Please design the cylinder body of a pneumatic unit, working at 8 bar; 1,200 a year. Datum: centre of the front face, z rearward, y up.
- It fills the 95 mm between a cap and a port disc. Each is held by four M6 screws at (±19, ±19) and located by two 3 mm dowels at (±23.5, -12.5).
- A 25 mm piston works between z = 19 and 68. It goes in from the front.
- Fixed-place seals of 25 mm sit at z = 3 to 6.5 and z = 90.4 to 93.9.
- Air enters the rear face through 3 mm openings at (±9.4, 13.1). The one at -9.4 feeds the space behind the piston, the other the space ahead of it.
- Users fit size 8 slot nuts at the sides and below, and size 8 T-slot switches on top.
- Screws 35.5 mm from the axis, above, below and at both sides, are driven from the front through 10 mm counterbores. Stay within 30 mm of the axis there.

Slots, air ducts and screw holes all run lengthwise, so I extrude a 56 mm square profile in 6063-T6 and fine-bore it to 25. It stays 28 mm from the axis at the sides, clear of the screws. The profile includes the M6 cores, two 3 mm ducts and two hollow lower corners that save mass.

A cross drilling joins each duct to the bore, at z = 12 for the front chamber and z = 88.4 for the rear, both clear of the fixed seals. Their outer ends are reamed for 3 mm plug balls, and the ducts' front ends are opened for 4 mm balls.

The piston's seals must pass the front drilling during assembly. There the bore is relieved to 26 mm with a ramp on each side, so they don't touch the hole's edge. The relief leaves 1.6 mm to the ducts: 0.8 x 13 / 1.6 = 6.5 MPa, which is low. The barrel is anodised all over, bore included, because the piston's seals slide there; the bore measures 25 mm after coating.

CAD program (CadQuery, mm):

```python
"""Barrel."""

from math import cos, radians, sin, tan
import cadquery as cq

BORE = 25
BARREL_L = 95
EDGE = 0.3
HALF, TOP_CORNER, LOW_CORNER, PROFILE_EDGE, PROFILE_R = 28, 8, 7, 0.6, 0.3
CHANNEL_HALF, CHANNEL_FLOOR = 12.2, 22
SENSOR_IN, SENSOR_OUT, SENSOR_FLOOR, SENSOR_LIP = 1.3, 7.9, 17.5, 0.4  # slots for size 8 T-slot switches
SLOT_MOUTH, SLOT_LIP, SLOT_W, SLOT_FLOOR, SLOT_FLOOR_W = 8.2, 3.5, 16.4, 18, 11  # T-slots for size 8 slot nuts
TIE = 19  # the four screws at each end of the barrel
TIES = [(u, v) for u in (-TIE, TIE) for v in (-TIE, TIE)]
TIE_CORE = 5
TIE_THREAD_L = 15
DOWELS = [(-23.5, -12.5), (23.5, -12.5)]
DOWEL_D = 3
DOWEL_HOLE_L = 5.5
GRIP, REAM_STOCK = 0.03, 0.2
PIN_TIGHT = DOWEL_D - GRIP
PIN_PILOT = DOWEL_D - REAM_STOCK
VOID_R, VOID_DEEP, VOID_WIDE = 18.3, 6.6, 13  # hollow chambers in the barrel's lower corners
DUCTS, DUCT_D = [(-9.4, 13.1), (9.4, 13.1)], 3  # the first leads to the rear chamber, the second to the front one
END_PLUG_D, END_SEAT_L = 4, 5  # the ducts' front ends are opened out to sound metal for their balls
CROSS_HEIGHT = 11.2
CROSS_DEPTH = 22.2
CROSSINGS = [(-1, BARREL_L - 6.6), (1, 12)]  # side and place of each cross drilling
RELIEF_D, RELIEF_L, RELIEF_RAMP = 26, 3.6, 1.4  # lets the piston's seals pass the front cross drilling untouched


def turned(section):
    """A solid turned about the z axis from its section's corners (diameter, z)."""
    points = [(d / 2, z) for d, z in section]
    return cq.Workplane("XZ").polyline(points).close().revolve(360, (0, 0), (0, 1))


def drilled(d, depth, mouth=0):
    """A twist drill's hole down from z = 0, with its point and a countersunk mouth."""
    top = [(d + 2 * mouth, 0), (d, -mouth)] if mouth else [(d, 0)]
    return turned([(0, 0), *top, (d, -depth), (0, -depth - d / 2 / tan(radians(59)))]).val()


def facing_front(z=0):
    """A plane whose holes go rearward; its x is the piece's -x."""
    return cq.Workplane(cq.Plane((0, 0, z), (-1, 0, 0), (0, 0, -1)))


def both_sides(points):
    return points + [(-u, v) for u, v in reversed(points)]


def t_slot(turn):
    """The corners of a T-slot in the +x face, turned about the axis."""
    upper = [(HALF, SLOT_MOUTH / 2), (HALF - SLOT_LIP, SLOT_MOUTH / 2), (HALF - SLOT_LIP, SLOT_W / 2),
             (SLOT_FLOOR + (SLOT_W - SLOT_FLOOR_W) / 2, SLOT_W / 2), (SLOT_FLOOR, SLOT_FLOOR_W / 2)]
    c, s = cos(radians(turn)), sin(radians(turn))
    return [(u * c - v * s, u * s + v * c) for u, v in upper + [(u, -v) for u, v in reversed(upper)]]


UPPER_CORNER = [(HALF - TOP_CORNER, HALF), (HALF, HALF - TOP_CORNER)]
LOWER_CORNER = [(HALF, LOW_CORNER - HALF), (HALF - LOW_CORNER, -HALF)]
OCTAGON = both_sides(UPPER_CORNER + LOWER_CORNER)
CHANNEL_WALL = [(CHANNEL_HALF, CHANNEL_FLOOR), (CHANNEL_HALF, HALF)]
SENSOR_SLOT = [(SENSOR_IN + SENSOR_LIP, CHANNEL_FLOOR), (SENSOR_IN + SENSOR_LIP, CHANNEL_FLOOR - 0.8), (SENSOR_IN, CHANNEL_FLOOR - 1.4),
               (SENSOR_IN, SENSOR_FLOOR), (SENSOR_OUT, SENSOR_FLOOR),
               (SENSOR_OUT, CHANNEL_FLOOR - 1.4), (SENSOR_OUT - SENSOR_LIP, CHANNEL_FLOOR - 0.8), (SENSOR_OUT - SENSOR_LIP, CHANNEL_FLOOR)]
BARREL_OUTLINE = both_sides(SENSOR_SLOT + CHANNEL_WALL + UPPER_CORNER + t_slot(0) + LOWER_CORNER + t_slot(-90)[:5])


def chamfered_block(length):
    """The square with its cut corners, chamfered round both ends."""
    block = cq.Workplane().polyline(OCTAGON[::-1]).close().extrude(length)
    return block.faces("<Z or >Z").edges().chamfer(PROFILE_EDGE)


def barrel_profile(bore=BORE):
    outline = BARREL_OUTLINE[::-1]
    return (
        cq.Sketch()
        .polygon([*outline, outline[0]])
        .vertices().fillet(PROFILE_R).reset()
        .circle(bore / 2, mode="s")
        .push(TIES).circle(TIE_CORE / 2, mode="s").reset()
        .push(DUCTS).circle(DUCT_D / 2, mode="s").reset()
    )


BORE_LEAD, PLUG_SEAT_L = 0.6, 4
RELIEF_FROM, RELIEF_TO = CROSSINGS[1][1] - RELIEF_L / 2, CROSSINGS[1][1] + RELIEF_L / 2
RELIEF = [(BORE, RELIEF_FROM - RELIEF_RAMP), (RELIEF_D, RELIEF_FROM), (RELIEF_D, RELIEF_TO), (BORE, RELIEF_TO + RELIEF_RAMP)]


def crossing_plane(side, z):
    return cq.Workplane(cq.Plane((side * HALF, CROSS_HEIGHT, z), (0, 0, 1), (side, 0, 0)))


voids = (
    cq.Workplane()
    .polarArray(VOID_R, 225, 90, 2)
    .rect(VOID_DEEP, VOID_WIDE)
    .extrude(BARREL_L)
    .edges("|Z").fillet(1.5)
)
barrel = (
    cq.Workplane()
    .placeSketch(barrel_profile())
    .extrude(BARREL_L)
    .cut(voids)
    .intersect(chamfered_block(BARREL_L))
)

dowel_hole = drilled(PIN_TIGHT, DOWEL_HOLE_L, EDGE)
for end in (facing_front(), cq.Workplane("XY", origin=(0, 0, BARREL_L))):
    barrel = (
        barrel.copyWorkplane(end)
        .pushPoints([(0, 0)]).cskHole(BORE, BORE + 2 * BORE_LEAD, 60, 2)
        .pushPoints(TIES).hole(6, TIE_THREAD_L)
        .pushPoints(DOWELS).cutEach(lambda loc: dowel_hole.moved(loc), True)
    )

barrel = barrel.cut(turned([(0, RELIEF[0][1]), *RELIEF, (0, RELIEF[-1][1])]))

plug_seat = drilled(END_PLUG_D - GRIP, END_SEAT_L, EDGE)
barrel = barrel.copyWorkplane(facing_front()).pushPoints(DUCTS).cutEach(lambda loc: plug_seat.moved(loc), True)

cross_hole = drilled(PIN_PILOT, CROSS_DEPTH)
for place in CROSSINGS:
    barrel = (
        barrel.copyWorkplane(crossing_plane(*place))
        .pushPoints([(0, 0)]).cutEach(lambda loc: cross_hole.moved(loc), True)
        .pushPoints([(0, 0)]).cskHole(PIN_TIGHT, PIN_TIGHT + 2 * EDGE, 90, PLUG_SEAT_L)
    )

result = barrel
```
